Side member of a test-tube rack. Four of them join two end frames and hold the edges of two perforated plates.

Datum: the face of the member nearest to its plate (the underside for the lower pair; the upper pair is mounted upside down), and the rack-side face.
- End frames: 160 mm apart, with posts 10 mm wide; stay within that width.
- Frame screws: one at each end, 2.9 mm tapping, entering 11 mm; centred 10.5 mm from the datum face and 5 mm from the rack-side face.
- Plate: 3 mm thick, its near face 3.0 to 3.2 mm from the datum face; its edge reaches 6.7 mm in from the rack-side face. It slides in from the side and must be held both up and down.
- Load: 7 N spread along the length, lasting.
- Wetted by water and acetone.
- 1,600 pieces a year.

Every feature here runs the full length: a groove for the plate and a hole for the end screws. That is a profile, so I extrude it in polypropylene and saw it to 160 mm. At 1,600 a year this takes some 256 m of profile from one simple die.

The section is 10 x 15 mm. A 3 mm ledge lies under a groove 3.2 mm high and 7 mm deep, which gives the plate 0.2 mm of play in height and 0.3 mm at its edge. Behind the groove 3 mm of web remains. Turned over, the part over the groove carries the plate, so one profile serves all four places.

The screw hole is 2.3 mm for the 2.9 mm thread, with at least 2.2 mm of wall on the rack side. Above the groove that side is set back to this wall, 1.65 mm from the face.

Under 7 N the rail bends about 0.1 mm over its length, so creep has little to work on.

The model, in build123d:

```python
"""Rack rail."""

import math
from build123d import *

BACK = (0, 1, 0)


def tan(degrees):
    return math.tan(math.radians(degrees))


RACK_L = 196
POST_W = 10
POST_DEPTH = 18
RAIL_H = 15
RAIL_LEDGE = 3
RAIL_PORT_Z = 10.5
RAIL_PORT = 2.3
RAIL_WEB = 3
RAIL_L = RACK_L - 2 * POST_DEPTH
SHELF_T = 3
SHELF_PLAY = 0.2


def seats(points, way):
    """Places whose -z runs that way: for a hole, or for the screw in it."""
    return [Location(Plane(p, z_dir=-Vector(way))) for p in points]


def outline(corners):
    """A sketch through corners (x, y) or (x, y, radius)."""
    with BuildSketch() as sketch:
        Polygon(*[c[:2] for c in corners], align=None)
        for x, y, radius in (c for c in corners if len(c) > 2 and c[2]):
            fillet(sketch.vertices().sort_by_distance((x, y, 0))[0], radius)
    return sketch.sketch


def prism(plane, corners, amount, **more):
    extrude(plane * outline(corners), amount, **more)


def pegs(points, way, d, length, draft=0, mode=Mode.ADD):
    """Round bosses from these points on; draft narrows them as they go."""
    with Locations(*seats(points, way)):
        if draft:
            Cone(d / 2 - length * tan(draft), d / 2, length, align=(Align.CENTER, Align.CENTER, Align.MAX), mode=mode)
        else:
            Cylinder(d / 2, length, align=(Align.CENTER, Align.CENTER, Align.MAX), mode=mode)


def holes(points, way, d, depth, draft=0):
    pegs(points, way, d, depth, draft, Mode.SUBTRACT)


def across(y):
    """The plane at that y, with x and z as its axes; it looks toward -y."""
    return Plane.XZ.offset(-y)


def rail_section():
    """(x, z) with the rack's inside toward -x: a ledge, the plate's groove, and a screw port above it.

    z runs from the datum face; x from the middle of the width, so the rack-side face is at x = -5.
    """
    half, groove, web, port = POST_W / 2, RAIL_LEDGE + SHELF_T + SHELF_PLAY, POST_W / 2 - RAIL_WEB, RAIL_PORT / 2 + 2.2
    return [(-half, 0, 0.5), (half, 0, 0.8), (half, RAIL_H, 0.8), (-port, RAIL_H, 2.5), (-port, groove, 1), (web, groove), (web, RAIL_LEDGE), (-half, RAIL_LEDGE, 0.5)]


with BuildPart() as part:
    prism(across(RAIL_L / 2), rail_section(), RAIL_L)
    holes([(0, -RAIL_L / 2, RAIL_PORT_Z)], BACK, RAIL_PORT, RAIL_L)

result = part.part
```
